This shell holds a servo motor's stator and joins its front flange to its rear bracket. Datum: front face and axis; z runs rearward, y up, angles as seen from the rear.

- End faces 258 mm apart; a 194.9 mm spigot, 8 mm long, with an O-ring enters each end.
- Stator: 194.3 mm across, 170 mm long, front end at z 27. Hold it against 175 N m at 100 °C. A 6 x 16 mm pin clocks it from above at z 97.
- Screws on a 224 mm circle at 30, 120, 210 and 300 degrees: M12 in front, M8 behind. A 6 mm dowel in each end at (58, 102).
- Top at y 110: connector foot with four M4, 56 across by 58 along, about z 223; 14 mm lead grommet at z 235; M5 earth screw at x 9, z 215; M10 eyebolts at x 55, z 83 and x -55, z 161.
- Sides flush with a 220 mm square flange.
- Sheds about 400 W into still air at 40 °C.
- 5,000 a year.

The stator's heat must reach still air, so I want fins and a metal that conducts well. Fins that run lengthwise can be extruded in 6063, and only bores, faces and holes are then machined.

Three sides have thirteen slots each, 5 mm wide at 8 mm pitch and 6 to 17 mm deep. They leave at least 7 mm of wall over the stator. Each row stops short of one corner, which stays solid for the end screws. The top has only three slots, so the connector foot gets a flat seat.

On its own the housing doesn't shed its 400 W in still air. At 100 °C its 0.42 m² of surface, slots included, gives 0.42 x 5.4 x 60 = 136 W to the air, and its 0.2 m² envelope radiates another 100 W: about 235 W, so 165 W too little, and it would settle near 130 °C. The sides can't grow past the flange, and a plain plate on the rear bracket would close the slots' ends. So I've asked the rear bracket's designer to carry the slots of the three sides on through that plate, and to put four sealed 24 V fans behind it, 60 mm square and 25 mm deep. They fit beside the encoder cover, within its length, in a cowl no wider than the flange. The cowl is open at the top for the plugs and leads the air into the slots alone.

The slots have 2,000 mm² of section, and air spills from their open sides. The fans together must therefore give 80 m³/h against 150 Pa, which is 11 m/s at the rear and about 8 m/s on average. At some 21 W/m²K the slots' 0.24 m² then gives off 0.24 x 21 x 60 = 302 W, or about 265 W when an eighth is taken off because the air warms on its way. The other 0.18 m² gives 0.18 x 5.4 x 60 = 58 W, and the envelope still radiates its 100 W: about 420 W in all. Until the slotted plate, the fans and the cowl are there, the housing misses its 400 W. The fans need a supply of their own, because the motor also gives torque at a standstill, and an alarm that stops the drive, because without them the housing overheats.

The stator seat is bored to 194, 0.3 mm tight, and the housing goes on hot. At 100 °C the aluminium has outgrown the core by 11.5e-6 x 194 x 80 = 0.18 mm. The remaining 0.12 mm gives about 3 MPa, enough for some 3,000 N m at a friction of 0.1. A 192 mm bore in front forms the shoulder that sets the stator's place. Both ends open to 195 for the spigots, with a lead-in for their O-rings.

The model, in build123d:

```python
"""Housing. The mill breaks the rims of both ends, fins and all, by 0.3 mm; they are drawn square.

The part is drawn from its front face. Names that end in _Z, and each z in EYES, LABELS and EARTH_AT, count from the flange's mounting face, FLANGE_T further forward.
"""

import functools
import math
from build123d import *

FRAME = 220
ARM = 132                       # width of each of the four arms of the housing's section
SHELL_D = 209                   # between the arms
BODY_L = 295
FLANGE_T = 25
TIE_PCD, TIE_ANGLE = 224, 30                    # four screws into each end of the housing
SPIGOT_D = 195
SPIGOT_L = 8
DOWEL_AT, DOWEL_D, DOWEL_L, DOWEL_IN = (58, 102), 6, 16, 10
DOWEL_HOLE = DOWEL_D - 0.03                                     # reamed tight
PLATE_T = 12
HOUSING_L = BODY_L - FLANGE_T - PLATE_T
SLOTS, SLOT_PITCH, SLOT_W, SLOT_FIRST = 13, 8, 5, 60            # the rear bracket's plate must carry them on, for the fans' air
SLOT_ROOT_D, SLOT_DEEPEST = 208, 17
TOP_SLOTS = (-41, 34.5, 42.5)
HOUSING_BORE = 192                                              # the stator's shoulder
EYES = ((55, 108, 92), (-55, 186, 0))                           # x, z and turn of each eyebolt
LABELS = {"Rating label": (26, 38, 122), "Warning label": (18, 42, 63)}     # width, length, z
STACK_Z, SHEET, SHEETS = 52, 0.5, 340
STACK_L = SHEET * SHEETS
STATOR_D = 194
STATOR_BORE = 120
STATOR_PIN_Z = LABELS["Rating label"][2]
PEDESTAL_Z = 248
FOOT_PITCH = (56, 58)
LEAD_HOLE, LEAD_HOLE_Z = 14, 260
EARTH_AT = (9, 240)
THREADS = {3: (0.5, 2.5, 3.4), 4: (0.7, 3.3, 4.5), 5: (0.8, 4.2, 5.5), 6: (1, 5, 6.6), 8: (1.25, 6.8, 9), 10: (1.5, 8.5, 11), 12: (1.75, 10.2, 13.5), 16: (2, 14, 17.5)}
DRILL_ANGLE = 140
TAP_FRONT = (12, 26)
TAP_REAR = (8, 20)
TAP_EYE = (10, 21)
TAP_FOOT = (4, 9.5)
TAP_EARTH = (5, 8.5)
DOWN = (Align.CENTER, Align.CENTER, Align.MAX)


def tan(degrees):
    return math.tan(math.radians(degrees))


def polar(radius, degrees):
    return radius * math.cos(math.radians(degrees)), radius * math.sin(math.radians(degrees))


def circle_of(pcd, count, first=0):
    return [polar(pcd / 2, first + 360 * k / count) for k in range(count)]


def square_of(pitch, along=None):
    return [(sx * pitch / 2, sy * (along or pitch) / 2) for sx, sy in ((1, 1), (-1, 1), (-1, -1), (1, -1))]


def chamfered(points):
    """Corners (a, b), or (a, b, size) for a chamfered one, as plain points."""
    out = []
    for before, p, after in zip(points[-1:] + points[:-1], points, points[1:] + points[:1]):
        for q in (before, after) if len(p) > 2 else ():
            f = p[2] / math.dist(p[:2], q[:2])
            out.append((p[0] + (q[0] - p[0]) * f, p[1] + (q[1] - p[1]) * f))
        out += [p] * (len(p) == 2)
    return out


def half_section(points, rounds=()):
    """A section to revolve about z, from (radius, z) corners; rounds: (index of a corner, radius)."""
    with BuildSketch(Plane.XZ) as section:
        with BuildLine():
            Polyline(chamfered(points), close=True)
        make_face()
        for index, radius in rounds:
            fillet(section.vertices().sort_by_distance(points[index])[0], radius)
    return section.sketch


def drill_depth(size, depth):
    """Depth of the tap drill's full diameter under a blind thread."""
    return math.ceil(depth + 2.5 * THREADS[size][0])


@functools.cache
def tapped_hole(size, depth):
    """A blind thread that goes down from z = 0, with its tap drill's end."""
    core, end = THREADS[size][1] / 2, drill_depth(size, depth)
    with BuildPart() as hole:
        revolve(half_section([(0, 0), (size / 2, 0), (size / 2, -depth), (core, -depth), (core, -end), (0, -end - core / tan(DRILL_ANGLE / 2))]), Axis.Z)
    return hole.part


def facing_front(z):
    """A face at z that looks toward the shaft's tip; patterns on it have y mirrored."""
    return Plane((0, 0, z), x_dir=(1, 0, 0), z_dir=(0, 0, -1))


def mirrored(points):
    return [(x, -y) for x, y in points]


def on_top(x, y, z):
    """A place on a face that looks up."""
    return Location((x, y, z), (-90, 0, 0))


TIES = circle_of(TIE_PCD, 4, TIE_ANGLE)
FOOT_SCREWS = square_of(*FOOT_PITCH)


@functools.cache
def cross_outline(inset=0):
    """The outline that flange, housing and rear bracket share."""
    with BuildSketch() as outline:
        Rectangle(FRAME - 2 * inset, ARM - 2 * inset)
        Rectangle(ARM - 2 * inset, FRAME - 2 * inset)
        Circle(SHELL_D / 2 - inset)
        fillet(outline.vertices(), 2)
    return outline.sketch


def fin_slots():
    """Each slot of the section: the turn of its side, its place across that side, and how far from the axis its root lies."""
    places = [(turn, SLOT_FIRST - k * SLOT_PITCH) for turn in (90, 180, 270) for k in range(SLOTS)] + [(0, x) for x in TOP_SLOTS]
    return [(turn, x, max(math.sqrt((SLOT_ROOT_D / 2 + SLOT_W / 2) ** 2 - x * x) - SLOT_W / 2, FRAME / 2 - SLOT_DEEPEST)) for turn, x in places]


@functools.cache
def housing_section():
    with BuildSketch() as section:
        add(cross_outline())
        for turn, x, root in fin_slots():
            with Locations(Rot(0, 0, turn) * Pos(x, root + SLOT_DEEPEST)):
                SlotOverall(2 * SLOT_DEEPEST, SLOT_W, rotation=90, mode=Mode.SUBTRACT)
        fillet([v for v in section.vertices() if max(abs(v.X), abs(v.Y)) > FRAME / 2 - 0.01 and min(abs(v.X), abs(v.Y)) < ARM / 2 - 2.5], 0.8)
    return section.sketch


def housing_bore():
    """Corners of the bore from front to rear: register, shoulder, stator seat, register."""
    seat = STACK_Z - FLANGE_T
    return [(SPIGOT_D / 2 + 0.7, 0), (SPIGOT_D / 2, 1.5), (SPIGOT_D / 2, SPIGOT_L + 1), (HOUSING_BORE / 2, SPIGOT_L + 1), (HOUSING_BORE / 2, seat), (STATOR_D / 2, seat),
            (STATOR_D / 2, seat + STACK_L + 1), (SPIGOT_D / 2, seat + STACK_L + 3), (SPIGOT_D / 2, HOUSING_L - 1.5), (SPIGOT_D / 2 + 0.7, HOUSING_L)]


top = FRAME / 2
with BuildPart() as housing:
    extrude(housing_section(), HOUSING_L)
    revolve(half_section([(0, 0), *housing_bore(), (0, HOUSING_L)]), Axis.Z, mode=Mode.SUBTRACT)
    with Locations(facing_front(0)), Locations(mirrored(TIES)):
        add(tapped_hole(*TAP_FRONT), mode=Mode.SUBTRACT)
    with Locations([(x, y, HOUSING_L) for x, y in TIES]):
        add(tapped_hole(*TAP_REAR), mode=Mode.SUBTRACT)
    with Locations((*DOWEL_AT, 0), (*DOWEL_AT, HOUSING_L)):
        Cylinder(DOWEL_HOLE / 2, 2 * DOWEL_IN, mode=Mode.SUBTRACT)
    with Locations([on_top(x, top, z - FLANGE_T) for x, z, _ in EYES]):
        add(tapped_hole(*TAP_EYE), mode=Mode.SUBTRACT)
    with Locations([on_top(x, top, PEDESTAL_Z - FLANGE_T + z) for x, z in FOOT_SCREWS]):
        add(tapped_hole(*TAP_FOOT), mode=Mode.SUBTRACT)
    with Locations(on_top(EARTH_AT[0], top, EARTH_AT[1] - FLANGE_T)):
        add(tapped_hole(*TAP_EARTH), mode=Mode.SUBTRACT)
    with Locations(on_top(0, top, STATOR_PIN_Z - FLANGE_T)):
        Cylinder(DOWEL_HOLE / 2, DOWEL_L, align=DOWN, mode=Mode.SUBTRACT)
    with Locations(on_top(0, top, LEAD_HOLE_Z - FLANGE_T)):
        Cylinder(LEAD_HOLE / 2, top - STATOR_BORE / 2, align=DOWN, mode=Mode.SUBTRACT)

result = housing.part
```
